Under a drone, a two-skinned airbag at 0.5 bar forms a bowl of six arms between a waist ring and a hub, and this is the bowl's inner skin. In mm from the floor under the rotors' centre (x right, y forward, z up), its rim meets six strut feet at z 135, at (0, 152), (±118, 101), (±124.5, -68) and (0, -165), and dips between them to sills at z 126 to 128. Six windows shared with the outer skin run from (0, 138, 90), (±102, 94, 88), (±113, -60, 88) and (0, -157, 90) in to (0, 69, 37), (±46, 43, 37), (±43, -2, 37) and (0, -61, 37). The hub, centred at (0, 20), bears on a chamber rim at z 52 through four 0.5 mm straps, and takes a gas sleeve 36.6 mm across with a 62 mm foot; 300 a year.

This is a deep bowl with six openings that must also pack flat. A 0.25 mm nylon knit, with a TPU film toward the gas, is heat moulded in one piece, so no seam crosses the arms.

The hub is flat to a radius of 37 mm, which gives the sleeve's 31 mm foot an even bed. Its upper face lies at z 51.5, so the 0.5 mm straps fill the space to the chamber's rim. The hole is 37.2 mm across, 0.3 mm clear of the sleeve all round.

Between the windows, the arms arch 17 mm above their edges half way in and 12.5 mm near the hub, to make round tubes with the outer skin. Lips of 3.2 mm follow the windows and the sills, where the two skins are joined. At the strut feet the edge is plain and butts against the skin above. The windows' upper edges are gathered in small folds.

CAD program (build123d, mm):

```python
"""Inner bottom panel."""

import functools
import math
from collections import defaultdict
from build123d import *

DECK_Z = 106  # top of the skeleton's deck
ROTOR_Z = DECK_Z + 29  # plane of the blades
HUB_Y = 20  # gas outlet and middle of the bag's hub
CLOTH = 0.25  # nylon knit, heat moulded, with a TPU film on its gas side; it bears 16 N/mm
SEAM_LIP = 3.2
RING_Z, WAIST_Z = 202, 112
SPLIT, SPLIT_ANGLE = (95.5, 5.5, 199), 4.5  # the ring parts in its two side creases, square to its run, into a front and a rear hood of three struts each
CAP_R = 8
CAP_L = 9
CAP_NOSE = 1.2
CAP_DRAFT = 1
OPENING = [(0, 93.5), (26.5, 88.5), (47.5, 80.5), (63.5, 73.5), (76, 64.5), (89, 40), (87.5, 5), (82, -26.5), (72, -53.5), (58.5, -69), (42.5, -81), (23, -90), (0, -93.5)]
ARCHES = [  # upper edge of the front, side and rear window, from corner to corner
    [(12, 152, ROTOR_Z), (15, 135, 164), (22, 117.5, 186), (35.5, 102, 194), (54, 96, 196), (72, 96, 194), (87.5, 96, 186), (99, 102, 164), (111.5, 109.5, ROTOR_Z)],
    [(124, 92, ROTOR_Z), (115.5, 81, 164), (108, 68.5, 186), (106, 40, 194), (103, 6, 196), (102, -19, 194), (107, -39.5, 186), (115.5, -48, 164), (126.5, -55.5, ROTOR_Z)],
    [(122.5, -80, ROTOR_Z), (107, -75, 164), (92.5, -74, 186), (75.5, -80, 194), (56.5, -91, 196), (39, -104.5, 194), (26, -120.5, 186), (18, -143, 164), (17, -165, ROTOR_Z)]]
SILLS = [[(42, 147, 128), (65.5, 137, 127), (88.5, 123, 128)], [(128.5, 56, 127), (129, 18, 126), (127.5, -20, 127)], [(105, -108, 127), (81, -133, 126), (49.5, -157, 128)]]
WAIST = [(0, 172), (9, 170.5), (18, 167), (39, 161), (64, 151), (90, 135), (110, 122.5), (119, 118), (126, 112), (131, 103), (134, 90), (139, 57), (142, 18),
         (141, -20), (139, -47), (139, -60), (138.5, -72), (135.5, -81), (129, -92), (112, -117), (86, -145), (53, -164), (25, -175), (12, -179.5), (0, -181.5)]
LOWER_ARMS = [  # both edges of the front, side and rear arm, from the head of a lower window to its tip at the hub; the hub runs on under the chamber and the battery
    ([(0, 138, 90), (6, 137, 89), (12, 133, 85), (18, 123, 75), (20, 107, 59), (18, 90, 45), (11, 75, 38), (0, 69, 37)],
     [(102, 94, 88), (97, 101, 86), (90, 105, 81), (81, 106, 72), (68, 99, 59), (57, 78, 45), (47, 57, 38), (46, 43, 37)]),
    ([(102, 94, 88), (107, 87, 86), (110, 77, 82), (108, 62, 73), (96, 49, 59), (78, 42.5, 45), (61, 39.5, 38), (46, 43, 37)],
     [(113, -60, 88), (114, -50, 86), (113, -38, 82), (108, -22, 73), (94, -8.5, 59), (75, 0, 45), (56, 5, 38), (43, -2, 37)]),
    ([(113, -60, 88), (112, -71, 87), (108, -87, 83), (97, -105, 74), (74, -100.5, 59), (62, -64, 45), (48, -28, 38), (43, -2, 37)],
     [(0, -157, 90), (13.5, -156.5, 89), (27, -151, 85), (36, -134, 75), (28, -108, 59), (20, -84, 45), (13, -67, 38), (0, -61, 37)])]
RING_SWELL, NODE_SWELL = 0.5, 20  # half depth of the ring as a share of its width, and of its nodes
STRUT_SWELL = [(12, 11, 10, 9), (10, 7, 9.5, 2.5), (11, 7, 11, 1.2), (13, 12, 11, 8.5)]  # outward and inward, half way up and at the foot, where a web holds it 12 deep if a rotor passes
ARM_SWELL = [(17, 20), (12.5, 26)]  # above and below the seams, half way and at the root
KEEL_Z = [72, 69, 59, 47, 38]  # underside of the waist ring, from a corner to the middle of a side
CREASES = [(1, 0, 3)]  # point of the opening, window and point of its arch between which the ring is creased
CREASE_DEPTH, PUCKER, PUCKER_Z = 1.6, 0.045, 55  # above that height the lower windows' edges gather in folds, by this share of their length
HUB_RIM, HUB_FLAT = (32, 30, 32, 30, 31, 38, 52), (32, 37)  # radii of its crown, every 30 degrees from the nose, and of its flat middle below and above
CHAMBER_Z = 52
TIE_T = 0.5
HUB_TOP, HUB_BOTTOM, INLET_R, VALVE_HOLE_R = CHAMBER_Z - TIE_T - CLOTH, 6.5, 18, 6
NECK_T = 0.3


def spot(p):
    return tuple(round(v, 3) + 0.0 for v in p)


def blend(*terms):
    """The sum of weight, point, weight, point ..."""
    return tuple(sum(w * p[k] for w, p in zip(terms[::2], terms[1::2])) for k in range(3))


def mean(points):
    return tuple(sum(axis) / len(points) for axis in zip(*points))


def ease(value, zero, one):
    """0 at zero and 1 at one, with a smooth step between."""
    t = min(max((value - zero) / (one - zero), 0), 1)
    return t * t * (3 - 2 * t)


def rib(seam, middle, crown):
    """A quarter of an oval from a seam to the crown of a tube with that middle."""
    return [seam, blend(0.79, seam, -0.41, middle, 0.62, crown), crown]


def cells(ribs):
    """The four-sided cells between neighbouring ribs."""
    return [tuple(map(spot, (a[k], b[k], b[k + 1], a[k + 1]))) for a, b in zip(ribs, ribs[1:]) for k in range(len(a) - 1)]


def both_sides(quads):
    return quads + [tuple(spot((-x, y, z)) for x, y, z in q[::-1]) for q in quads]


def neighbours(quads):
    """For each point of a net: the next two points of each of its cells, and its neighbours along a rim."""
    fans, rims = defaultdict(list), defaultdict(list)
    sides = {(q[k - 1], q[k]) for q in quads for k in range(4)}
    for q in quads:
        for k in range(4):
            fans[q[k - 2]].append((q[k - 1], q[k]))
            if (q[k], q[k - 1]) not in sides:
                rims[q[k]].append(q[k - 1])
                rims[q[k - 1]].append(q[k])
    return fans, rims


def on_surface(net, fans, rims, corners):
    """Where the smooth (Catmull-Clark) surface of a net passes each of its points."""
    return {v: p if v in corners else blend(2 / 3, p, 1 / 3, mean([net[u] for u in rims[v]])) if v in rims else
            blend((n := len(fans[v])) / (n + 5), p, 4 / (n + 5), mean([net[e] for e, _ in fans[v]]), 1 / (n + 5), mean([net[f] for _, f in fans[v]])) for v, p in net.items()}


def smooth(quads, corners=()):
    """A smooth skin through a net of cells: a grid of 5 x 5 point numbers for each cell, and the points."""
    number = {p: k for k, p in enumerate(dict.fromkeys(p for q in quads for p in q))}
    aim, corners = {k: p for p, k in number.items()}, {number[p] for p in number if spot((abs(p[0]), *p[1:])) in map(spot, corners)}
    grids = [[[number[a], number[b]], [number[d], number[c]]] for a, b, c, d in quads]
    net = dict(aim)
    for level in range(3):
        quads = [(g[i][j], g[i][j + 1], g[i + 1][j + 1], g[i + 1][j]) for g in grids for i in range(len(g) - 1) for j in range(len(g) - 1)]
        fans, rims = neighbours(quads)
        for _ in range(0 if level else 25):
            net = {v: blend(1, net[v], 1, aim[v], -1, p) for v, p in on_surface(net, fans, rims, corners).items()}
        if level == 2:
            return grids, on_surface(net, fans, rims, corners)
        beside = defaultdict(list)
        finer = {frozenset(q): mean([net[v] for v in q]) for q in quads}
        for q in quads:
            for k in range(4):
                beside[frozenset((q[k - 1], q[k]))].append(finer[frozenset(q)])
        finer |= {e: mean([net[v] for v in e] + (middles if len(middles) == 2 else [])) for e, middles in beside.items()}
        for v, p in net.items():
            n = len(fans[v])
            finer[frozenset([v])] = p if v in corners else blend(0.75, p, 0.25, mean([net[u] for u in rims[v]])) if v in rims else \
                blend(1 - 1.75 / n, p, 1.5 / n, mean([net[e] for e, _ in fans[v]]), 0.25 / n, mean([net[f] for _, f in fans[v]]))
        number = {key: k for k, key in enumerate(finer)}
        steps = range(2 * len(grids[0]) - 1)
        grids = [[[number[frozenset(g[a // 2][b // 2] for a in (i, i + 1) for b in (j, j + 1))] for j in steps] for i in steps] for g in grids]
        net, corners = dict(enumerate(finer.values())), {number[frozenset([v])] for v in corners}


def poles(row):
    """Control points of the curve through two or five points."""
    weights = [(-13 / 12, 4, -3, 4 / 3, -1 / 4), (13 / 18, -32 / 9, 20 / 3, -32 / 9, 13 / 18), (-1 / 4, 4 / 3, -3, 4, -13 / 12)]
    return list(row) if len(row) == 2 else [row[0], *(blend(*(t for pair in zip(w, row) for t in pair)) for w in weights), row[4]]


def patch(rows):
    return Face.make_bezier_surface([poles(column) for column in zip(*(poles([tuple(p) for p in row]) for row in rows))])


def rim_runs(grids):
    """The free sides of a skin's grids, five point numbers each, sorted into closed loops."""
    runs = [r for g in grids for r in (g[0], [row[-1] for row in g], g[-1][::-1], [row[0] for row in g[::-1]])]
    twice = {(r[-1], r[0]) for r in runs}
    free, loops = {r[0]: r for r in runs if (r[0], r[-1]) not in twice}, []
    while free:
        loops.append([free.popitem()[1]])
        while loops[-1][-1][-1] in free:
            loops[-1].append(free.pop(loops[-1][-1][-1]))
    return loops


def sewn(faces):
    return Solid(Shell(faces)).fix()


def strut_rib(corner, row, inner):
    """From each of a strut's edges to its middle. corner: 0 nose to 3 tail; row: 0 its foot, 1 half way up, 2 the node of the ring."""
    ahead, behind = ARCHES[max(corner - 1, 0)][-1 - row], ARCHES[min(corner, 2)][row]
    ahead, behind = ((-behind[0], *behind[1:]) if corner == 0 else ahead), ((-ahead[0], *ahead[1:]) if corner == 3 else behind)
    if row == 2:
        edges = [ahead, behind, (*OPENING[4 * corner], RING_Z)]
        swell = Vector(0, 0, -NODE_SWELL if inner else NODE_SWELL)
    else:
        edges = [ahead, behind]
        out = (Vector(mean(edges)[:2]) - Vector(OPENING[4 * corner])).normalized()
        swell = (out + Vector(0, 0, 0.5 * row)).normalized() * (STRUT_SWELL[corner][2 * (1 - row) + inner] * (-1 if inner else 1))
    return [rib(p, mean(edges), blend(1, mean(edges), 1, tuple(swell))) for p in edges]


RING_AXIS = Vector(0, 1, 0).rotate(Axis.Z, -SPLIT_ANGLE)


def past_split(p):
    """How far a point lies ahead of the ring's split on its side."""
    return (Vector(abs(p[0]), p[1], p[2]) - SPLIT).dot(RING_AXIS)


def near_split(p, reach):
    return p[2] > SPLIT[2] - CAP_R - 1 and abs(past_split(p)) < reach


def cap_radius(along):
    return CAP_R - (CAP_L - abs(along)) * math.tan(math.radians(CAP_DRAFT))


CUFFS = [[tuple(RING_AXIS * along + RING_AXIS.cross(Vector(0, 0, s * cap_radius(along))) + SPLIT) for s in (-1, 1)] for along in (CAP_L, CAP_NOSE, -CAP_NOSE, -CAP_L)]  # both seams, round the two caps


def crown_cells(inner):
    """The two halves of the upper ring, and their struts."""
    quads = []
    for s, arch in enumerate(ARCHES):
        spans = [[(*OPENING[4 * s + k], RING_Z), arch[2 + k]] for k in (1, 2, 3)]
        ring = [[rib(p, mean(edges), blend(1, mean(edges), math.dist(*edges) * (-RING_SWELL if inner else RING_SWELL), (0, 0, 1))) for p in edges]
                for edges in ([spans[0], *CUFFS, spans[2]] if s == 1 else spans)]
        quads += cells([strut_rib(s, 2, inner)[2], *(r[0] for r in ring), strut_rib(s + 1, 2, inner)[2]])
        quads += cells([*(strut_rib(s + 1, row, inner)[0] for row in (0, 1, 2)), *(r[1] for r in ring[::-1]), *(strut_rib(s, row, inner)[1] for row in (2, 1, 0))])
    return [q for q in quads if not near_split(mean(q), CAP_NOSE)]


def sill_line(s, inner):
    return [*strut_rib(s, 0, inner)[1][::-1], *SILLS[s], *strut_rib(s + 1, 0, inner)[0]]


def upright_rib(seam, crown, tilt=0.0):
    return rib(seam, (*crown[:2], seam[2] + tilt * (crown[2] - seam[2])), crown)


def bowl_cells(inner):
    """The waist ring, the six lower arms and the hub."""
    quads, hub_z = [], HUB_TOP if inner else HUB_BOTTOM
    for s, (ahead, behind) in enumerate(LOWER_ARMS):
        rim = sill_line(s, True) if inner else [(*p, WAIST_Z) for p in WAIST[8 * s:8 * s + 9]]
        keel = []
        for top, low, z in zip(rim, [*ahead[:4], mean([ahead[4], behind[4]]), *behind[3::-1]], KEEL_Z + KEEL_Z[-2::-1]):
            keel.append((*mean([top, low])[:2], 0.62 * top[2] + 0.38 * low[2] if inner else z))
        spine = [blend(0.5, ahead[k], 0.5, behind[k], above if inner else -below, (0, 0, 1)) for k, (above, below) in zip((5, 6), ARM_SWELL)]
        hub, hole = ([(r * math.sin(a), HUB_Y + r * math.cos(a), hub_z + max(r - HUB_FLAT[inner], 0) * (-0.1 if inner else 0.2)) for r, a in zip(radii, (math.radians(60 * s + 30 * k) for k in range(3)))]
                     for radii in (HUB_RIM[2 * s:], [INLET_R + NECK_T + 0.3 if inner else VALVE_HOLE_R] * 3))
        quads += cells([[p, c] if inner else upright_rib(p, c) for p, c in zip(rim, keel)])
        for edge, crowns, way in ((ahead, [*keel[:5], *spine], -1), (behind, [*keel[:3:-1], *spine], 1)):
            ribs = [upright_rib(p, c, 0.3 * (inner and k < 5)) for k, (p, c) in enumerate(zip(edge, crowns))]
            quads += cells([*ribs, upright_rib(edge[7], hub[1 + way])][::way])
            quads += cells([[spine[1], hub[1]], [hub[1 + way], mean([hole[1 + way], hub[1 + way]])]][::way])
        quads += cells([[mean([h, o]) if k != 1 else h, o] for k, (h, o) in enumerate(zip(hub, hole))])
    return quads


PANELS = {"outer top": 1, "inner top": -1, "inner tail": -1, "inner bottom": 1, "outer bottom": -1}  # the way that each panel's air side looks
RIM_CORNERS = [arch[k] for arch in ARCHES for k in (0, -1)] + CUFFS[1] + CUFFS[2]


@functools.cache
def panel_net(name):
    """A panel's grids, their points, the way to the air side at each, and the sense in which its rims run."""
    inner = "inner" in name
    quads = bowl_cells(inner) if "bottom" in name else crown_cells(inner)
    if name in ("inner top", "inner tail"):
        quads = [q for q in quads if (past_split(q[0]) < 0) == ("tail" in name)]
    if name == "outer top":
        quads += [q for s in range(3) for q in cells([upright_rib((*w, WAIST_Z), p, 0.3) for w, p in zip(WAIST[8 * s:], sill_line(s, False))][::-1])]
    grids, points = smooth(both_sides(quads), RIM_CORNERS)
    if "bottom" in name:  # the hub is flat, for the neck and the lid
        points = {v: (x, y, z + ((HUB_TOP if inner else HUB_BOTTOM) - z) * ease(math.hypot(x, y - HUB_Y), HUB_FLAT[inner] + 8, HUB_FLAT[inner])) for v, (x, y, z) in points.items()}
    for v in {v for g in grids if near_split(points[g[2][2]], CAP_L) for row in g for v in row}:  # the cuffs are round
        along = past_split(points[v])
        x, y, z = RING_AXIS * along + SPLIT
        axis = (math.copysign(x, points[v][0]), y, z)
        share = cap_radius(along) / math.dist(points[v], axis)
        points[v] = blend(share, points[v], 1 - share, axis)
    points, normal = {v: Vector(p) for v, p in points.items()}, defaultdict(Vector)
    for g in grids:
        for i in range(4):
            for j in range(4):
                area = (points[g[i + 1][j + 1]] - points[g[i][j]]).cross(points[g[i + 1][j]] - points[g[i][j + 1]]).normalized()
                for v in (g[i][j], g[i][j + 1], g[i + 1][j], g[i + 1][j + 1]):
                    normal[v] += area
    turn = math.copysign(1, sum(n.Z for n in normal.values()))
    return grids, points, {v: n.normalized() * (turn * PANELS[name]) for v, n in normal.items()}, turn


@functools.cache
def seam(a, b):
    """For each point that the rims of two panels share: its number in the one, and in the other."""
    ours, theirs = ({v: tuple(panel_net(name)[1][v]) for runs in rim_runs(panel_net(name)[0]) for run in runs for v in run} for name in (a, b))
    return {v: u for v, p in ours.items() for u, q in theirs.items() if math.dist(p, q) < 0.01}


LIP_SEAMS = {"outer top": ("inner top", "inner tail", "inner bottom"), "inner top": ("outer top",), "inner tail": ("outer top",), "inner bottom": ("outer top", "outer bottom"),
             "outer bottom": ("inner bottom",)}


@functools.cache
def panel_skin(name):
    """Grids, the points of the gas side and of the air side, the rims' runs, and for their points the way out of the panel and, where there is a seam lip, the way to its air side."""
    (grids, points, normal, turn), up = panel_net(name), PANELS[name]
    gas, rims = dict(points), rim_runs(grids)
    lips = {v: (other, u) for other in LIP_SEAMS[name] for v, u in seam(name, other).items()}
    sill, arch = (seam(name, "inner bottom"), seam(name, "inner top") | seam(name, "inner tail")) if name == "outer top" else ({}, {})
    if name == "outer top":
        for v in gas.keys() - arch:
            for k, s, j in CREASES:
                a, b, at = Vector(OPENING[k]), Vector(ARCHES[s][j][:2]), Vector(abs(gas[v].X), gas[v].Y)
                share = (at - a).dot(b - a) / (b - a).length ** 2
                if gas[v].Z > RING_Z - 4 and 0.02 < share < 0.98:
                    gas[v] = gas[v] - Vector(0, 0, CREASE_DEPTH * math.sin(math.pi * share) ** 0.5 * math.exp(-((at - a - (b - a) * share).length / 3) ** 2))
    air, way, rise = {v: p + normal[v] * CLOTH for v, p in gas.items()}, {}, {}
    for runs in rims:
        loop = [v for run in runs for v in run[:-1]]
        for k, v in enumerate(loop):
            ends = [(points[loop[(k + n) % len(loop)]] - points[loop[(k + n - 1) % len(loop)]]).normalized() for n in (0, 1)]
            outs, level = [Vector(e.Y, -e.X).normalized() * turn for e in ends], Vector(normal[v].X, normal[v].Y)
            way[v], ring_end = (outs[0] + outs[1]) / 2, near_split(tuple(points[v]), CAP_NOSE + 0.1)
            if v not in lips:
                if level.length > 0.4 and not ring_end:
                    air[v] = gas[v] + level * (CLOTH / level.length ** 2)
                continue
            if "inner" in name:  # its lip lies against the outer skin's
                other, u = lips[v]
                way[v], rise[v] = panel_skin(other)[4][u], -panel_skin(other)[5][u]
            elif ring_end:  # the lip is cut square
                way[v], rise[v] = max(outs, key=lambda out: abs(out.X)), Vector(0, 0, 1)
            elif v in sill and v in arch:  # a window's corner is mitred
                low = loop[(k + 1) % len(loop)] in sill
                way[v], rise[v] = ends[low] * (1.2 if low else -1.2) + Vector(0, 0, 1), -outs[low]
            elif v in sill:  # the lip stands up, and beside a corner it leans with the mitre
                way[v], rise[v] = Vector(0, 0, 1), -way[v].normalized()
                for corner in (loop[(k + n) % len(loop)] for n in (1, -1)):
                    way[v] += (points[v] - points[corner]).normalized() * (0.3 * (corner in arch))
            else:  # the lip lies level, and beside a corner it twists toward the sill
                for corner, beyond in ((loop[(k + n) % len(loop)], loop[(k + 2 * n) % len(loop)]) for n in (1, -1)):
                    way[v] += (points[beyond] - points[corner]).normalized() * (corner in sill)
                way[v], rise[v] = way[v].normalized(), way[v].cross(ends[0] + ends[1]).normalized() * (turn * up)
            air[v] = gas[v] + (normal[v] + rise[v]) * (CLOTH / max(1 + normal[v].dot(rise[v]), 0.8))
    for g in sides_of(name):
        v = g[0][1]
        if v in lips and "bottom" in name and "bottom" in lips[v][0] and points[g[0][2]].Z > PUCKER_Z:
            for k, row in enumerate(g):
                fold = way[v] * (PUCKER * (points[g[0][4]] - points[g[0][0]]).length * (1 - k / 4) ** 2)
                gas[row[1]], air[row[1]] = gas[row[1]] + fold, air[row[1]] + fold
    return grids, gas, air, rims, way, rise


def sides_of(name):
    """Every grid of a panel, once from each of its sides and in both senses."""
    return [g for cell in panel_net(name)[0] for turned_cell in (cell, list(zip(*cell))) for rows in (turned_cell, turned_cell[::-1]) for g in (rows, [row[::-1] for row in rows])]


name = "inner bottom"

grids, gas, air, rims, way, rise = panel_skin(name)
faces = [patch([[side[v] for v in row] for row in g]) for g in grids for side in (gas, air)]
for runs in rims:
    for run in runs:
        sections = [[gas[v], *(gas[v] + way[v] * SEAM_LIP + rise[v] * h for h in (0, CLOTH) if v in rise), air[v]] for v in run]
        lines = list(zip(*(s if run[2] in rise else (s[0], s[-1]) for s in sections)))
        faces += [patch(pair) for pair in zip(lines, lines[1:])]
        faces += [patch([s[:2], s[:1:-1]]) for s in sections if len(s) > len(lines)]  # where a lip ends
with BuildPart() as panel:
    add(sewn(faces))

result = panel.part
```
